A drone's motor carrier has to be screwed into the end of a thin plastic arm without the screw squeezing plastic. This part goes between them. Datum: the arm's centreline, and the rotor's axis across it; mm.
- Arm: inside 36.2 wide × 35.4 deep at 36.5 from the rotor's axis, widening outward, with corners cut off by about 7.7. Bonded, 0.1 glue gap.
- Room along the arm: from 29 to 38.
- Carrier: 28 wide × 18 high, centred, slid in from the pod's side. Its underside, 9 below the centreline, has 1.5 side walls and a 7 diameter post with an M3 thread, at 33.
- An M3 × 16 cap screw comes from below, its head through a 6.1 hole in the arm's wall; the thread takes up to 10.5.
- Cooling air must pass over the carrier.
- Load: 173 N down from the carrier when a hand leans on the rotor, 47 N up in flight.
- Damp air. 600 a year.

The joint must stay tight for years, so the clamped stack has to be metal throughout: carrier, this ring, screw head. I mill it from 6061 and anodise it.

It is a 7 mm thick ring, 36.0 × 35.2 mm outside, that touches all four walls of the arm. With roughly 120 mm of outline that is some 840 mm² of bond. A push down shears only the two upright sides, 16 mm high each. Even if their 224 mm² took all of the 173 N, that is only 0.8 MPa of shear.

The window's lower edge is the bed, 9 mm below centre. Corner radii of 1.7 mm lie outside the carrier's width, so all 28 mm of bed stays flat under its side walls. Over the carrier the window stays open for air, up to a 1.5 mm rim. A 0.5 mm chamfer on the pod's side leads the carrier in.

Under the bed there is 8.6 mm of metal, which leaves 7.4 mm of the screw in the post. Two slots lighten it and leave a 7 mm column round the screw, straight below the post. They are 7.5 mm long, which leaves 1.8 mm of metal at the ring's slanting corners, as above and below them. At 9.5 mm they would run too far out: only 0.3 mm would be left at those corners, too thin to mill.

The model, in FreeCAD:

```python
"""Arm collar. The origin is on the arm's centreline, in the ring's inner face, 36.5 from the rotor's axis; Y is up, and Z points along the arm toward that axis."""

import math
import FreeCAD as App
import Part
from FreeCAD import Vector

SIDES = (-1, 1)  # right, left
CLEAR = {2: 2.4, 2.5: 2.9, 3: 3.4, 4: 4.5, 5: 5.5}
SKIN = 1.6
DRAFT = 1.5
BOND = 0.1
ARM = [(18, 40, 40, 9, SKIN), (82, 38, 35, 8, SKIN), (103, 30, 22, 6, 2.1), (266, 36, 24, 7, SKIN)]  # distance from the rotor's axis, width, depth, corner, wall
COLLAR_T, COLLAR_WALL, COLLAR_R, COLLAR_LEAD_IN = 7, 1.5, 1.7, 0.5  # two collars are bonded in the arm's end, and the motor seat is screwed down on their beds
COLLAR_SLOTS, COLLAR_BOSS = [(7.5, 5), (8, 3.4)], (7, 5)  # length and width of the slots under each bed; width and depth of the inner collar's boss
SEAT_H = 18
SEAT_TAIL_W = 28
SEAT_POSTS, SEAT_POST_D = (-33, -78), 7  # one over each collar


def pin(d, start, end):
    """A round rod or hole between two points."""
    start, end = Vector(*start), Vector(*end)
    return Part.makeCylinder(d / 2, (end - start).Length, start, end - start)


def rounded_face(points, radius):
    """A polygon's face in XY; its corners are rounded, except those on the X axis."""
    points = [Vector(x, y, 0) for x, y in points]
    corners = []
    for i, p in enumerate(points):
        if abs(p.y) < 0.1:
            corners.append((p, None, p))
            continue
        u = (points[i - 1] - p).normalize()
        v = (points[(i + 1) % len(points)] - p).normalize()
        angle = u.getAngle(v) / 2
        reach = radius / math.tan(angle)
        middle = p + (u + v).normalize() * (radius / math.sin(angle) - radius)
        corners.append((p + u * reach, middle, p + v * reach))
    edges = []
    for a, b in zip(corners, corners[1:] + corners[:1]):
        if a[1] is not None:
            edges.append(Part.Arc(*a).toShape())
        edges.append(Part.LineSegment(a[2], b[0]).toShape())
    return Part.Face(Part.Wire(edges))


def arm_row(s):
    """Width, depth, corner and wall of the arm at the distance s from the rotor's axis."""
    a, b = next(((a, b) for a, b in zip(ARM, ARM[1:]) if s <= b[0]), ARM[-2:])
    t = min(max((s - a[0]) / (b[0] - a[0]), 0), 1)
    return [u + t * (v - u) for u, v in zip(a[1:], b[1:])]


def arm_outline(width, depth, corner):
    """The arm's rounded octagon; its sides are drafted away from the mould's parting."""
    side = depth / 2 - corner
    quarter = [(width / 2 - side * math.tan(math.radians(DRAFT)), side), (width / 2 - corner, depth / 2)]
    half = [(width / 2, 0), *quarter, *((-y, z) for y, z in reversed(quarter))]
    return rounded_face([*half, *((-y, -z) for y, z in half)], 0.6 * corner)


def collar_size(k):
    """Width, depth and corner of the front (0) or the inner (1) collar: the arm's inside at the collar's inner face, less the glue gap."""
    width, depth, corner, wall = arm_row(COLLAR_T / 2 - SEAT_POSTS[k])
    off = wall + BOND
    return round(width - 2 * off, 1), round(depth - 2 * off, 1), round(corner - 0.6 * off, 1)


def collar_window(k):
    """The way of the seat's tail and of the cooling air; its lower edge is the bed."""
    width, depth, corner = collar_size(k)
    x, y, cut = SEAT_TAIL_W / 2 + COLLAR_R, depth / 2 - COLLAR_WALL, corner - 1
    half = [(x, -SEAT_H / 2), (x, y - cut), (x - cut, y)]
    if k:
        half += [(COLLAR_BOSS[0] / 2 + 1, y), (COLLAR_BOSS[0] / 2, depth / 2 - COLLAR_BOSS[1])]
    return rounded_face([*half, *((-a, b) for a, b in reversed(half))], COLLAR_R)


def collar_slots(k):
    length, width = COLLAR_SLOTS[k]
    r, h = width / 2, (length - width) / 2
    y = -(SEAT_H + collar_size(k)[1]) / 4
    slots = []
    for i in SIDES:
        x = i * (SEAT_POST_D + length) / 2
        a, b = Vector(x - h, y - r, 0), Vector(x + h, y - r, 0)
        c, d = Vector(x + h, y + r, 0), Vector(x - h, y + r, 0)
        slots.append(Part.Face(Part.Wire([
            Part.LineSegment(a, b).toShape(),
            Part.Arc(b, Vector(x + h + r, y, 0), c).toShape(),
            Part.LineSegment(c, d).toShape(),
            Part.Arc(d, Vector(x - h - r, y, 0), a).toShape(),
        ])))
    return slots


k = 0

depth = collar_size(k)[1]
up = Vector(0, 0, COLLAR_T)
ring = arm_outline(*collar_size(k)).extrude(up)
ring = ring.cut(collar_window(k).extrude(up))
top = max(ring.Faces, key=lambda f: f.CenterOfMass.z)
window = next(w for w in top.Wires if not w.isSame(top.OuterWire))
ring = ring.makeChamfer(COLLAR_LEAD_IN, window.Edges)
for slot in collar_slots(k):
    ring = ring.cut(slot.extrude(up))
ring = ring.cut(pin(CLEAR[3], (0, -depth, COLLAR_T / 2), (0, 0, COLLAR_T / 2)))
if k:
    ring = ring.cut(pin(3, (0, depth, COLLAR_T / 2), (0, 0, COLLAR_T / 2)))

result = ring
Part.show(result)
```
